A monitor arm is matched to its screen by moving a steel block up or down. This bolt moves the block and holds its setting. Heights count from the underside of the aluminium bridge that it hangs in.

- The bridge is 4 mm thick with an 8.6 mm hole. A steel washer, 14 mm across and 1 mm thick, lies on each face.
- Above the bridge is a round recess, 15 mm wide, reached with a hex key.
- Below the bridge, a steel collar of 14 mm diameter and 5 mm height is fixed to the bolt by a 2.5 mm spring pin. Leave 0.4 mm of float in all.
- The block is threaded M8 x 1.25 and is 17 mm high. Its centre travels from 15 to 37 mm below datum. It cannot turn.
- There is clear room down to 60 mm below datum.

The load along the bolt is 700 N and reverses each time the screen is raised or lowered. Yearly need: 60,000.

The load pulls one way and then the other, so the bolt needs a shoulder on each side of the bridge. Its head takes one direction. The collar takes the other, and it must be separate, or the bolt could not pass through the hole.

The shank is 55 mm long under a 13 mm head with a 5 mm hex socket. The thread begins just above the block's highest place and ends 4.5 mm past its lowest, so the block is fully engaged throughout. The M8 thread locks itself at this pitch, so the setting needs no clamp. The cross hole lies 3.9 mm below the bridge: float, washer and half the collar.

Stress is low, with 700 N on about 30 mm² at the cross hole giving 23 MPa. The steel is 23MnB4, headed in two blows and thread-rolled. It is drilled before it is hardened, then blackened.

The model, in OpenSCAD:

```openscad
// Adjusting bolt. z = 0 is the block's centre at its highest place, 15 mm below the bridge's underside; z rises toward the head.

$fn = 96;
eps = 0.01;

BRIDGE_UNDER = 15;
BOLT_SEAT = 19;
BOLT_TIP = -35;

// head and collar each bear on a washer: the load along the bolt reverses
THRUST_D = 14;
THRUST_T = 1;
BOLT_PLAY = 0.4;
COLLAR_H = 5;
COLLAR_PIN = 2.5;
COLLAR_Z = BRIDGE_UNDER - BOLT_PLAY - THRUST_T - COLLAR_H / 2;

BOLT_HEAD = BOLT_SEAT + THRUST_T;
HEAD_R = 6.5;
HEAD_H = 5;
HEAD_FILLET = 1;
SHANK_R = 4;
SOCKET_AF = 5;  // across flats
SOCKET_DEPTH = 3.5;

module bolt() {
    translate([0, 0, BOLT_HEAD])
        rotate_extrude()
            polygon(concat(
                [[0, 0], [HEAD_R, 0]],
                [for (a = [0 : 3.75 : 90])
                    [HEAD_R - HEAD_FILLET + HEAD_FILLET * cos(a),
                     HEAD_H - HEAD_FILLET + HEAD_FILLET * sin(a)]],
                [[0, HEAD_H]]
            ));
}

module shank() {
    translate([0, 0, BOLT_TIP])
        cylinder(r = SHANK_R, h = BOLT_HEAD - BOLT_TIP + eps);
}

module socket() {
    translate([0, 0, BOLT_HEAD + HEAD_H - SOCKET_DEPTH])
        cylinder(d = SOCKET_AF / cos(30), h = SOCKET_DEPTH + eps, $fn = 6);
}

module pin_hole() {
    translate([0, 0, COLLAR_Z])
        rotate([0, 90, 0])
            cylinder(d = COLLAR_PIN, h = THRUST_D, center = true);
}

difference() {
    union() {
        bolt();
        shank();
    }
    socket();
    pin_hole();
}
```
